The roller at the end of a limit switch's lever is 17.5 mm in diameter and 7 mm long, with a 6.15 mm bore, and needs a pin to spin on while machine dogs pass at up to 1 m/s, 30 times a minute. The pin stands square on a flat pad, 7.2 mm across, on an aluminium arm with a 4.05 mm hole through its 5.9 mm thickness; it must keep the roller on for good with about 0.3 mm of end play, under 13.34 N sideways at 3.6 mm above the pad. It works in coolant spray at -5 to +70 C, and we need 200,000 a year.

Strength is no problem here: 13.34 N x 3.6 mm is 48 Nmm, and on the 4 mm tail, with a section modulus of 6.3 mm3, that is 8 MPa. The pin has to leave the roller free and never come loose.

So it has a shoulder. The 6 mm body stands on the pad and is 7.3 mm long, 0.3 mm more than the roller. Staking the tail then clamps the pin to the arm and cannot pinch the roller. The 8.4 mm head overlaps the roller's bore by 1.1 mm all round, and its outer edge is rounded to 1 mm.

The tail passes through the arm and is staked to 5.8 mm under it, which takes no thread or clip that could shake loose. Cold heading forms the three diameters from wire without chips. 304 stainless is ductile enough for both the heading and the staking, and stands coolant uncoated.

The part in CadQuery (millimetres):

```python
"""Roller pin."""

import cadquery as cq

ARM_LOW = -1.4
PAD_TOP = 4.5
PIN_HEAD_D = 8.4
PIN_HEAD_H = 1.7
PIN_EDGE = 1
PIN_D = 6
PIN_L = 7.3
PIN_TAIL_D = 4

head = (
    cq.Workplane("XY", origin=(0, 0, PIN_L))
    .circle(PIN_HEAD_D / 2)
    .extrude(PIN_HEAD_H)
    .faces(">Z")
    .edges()
    .fillet(PIN_EDGE)
)
body = cq.Workplane("XY").circle(PIN_D / 2).extrude(PIN_L)
tail = cq.Workplane("XY").circle(PIN_TAIL_D / 2).extrude(ARM_LOW - PAD_TOP)
# staked head
staked = cq.Workplane(
    obj=cq.Solid.makeCone(
        2.3, 2.9, 1, pnt=cq.Vector(0, 0, ARM_LOW - PAD_TOP - 1), dir=cq.Vector(0, 0, 1)
    )
)

result = head.union(body).union(tail).union(staked)
```
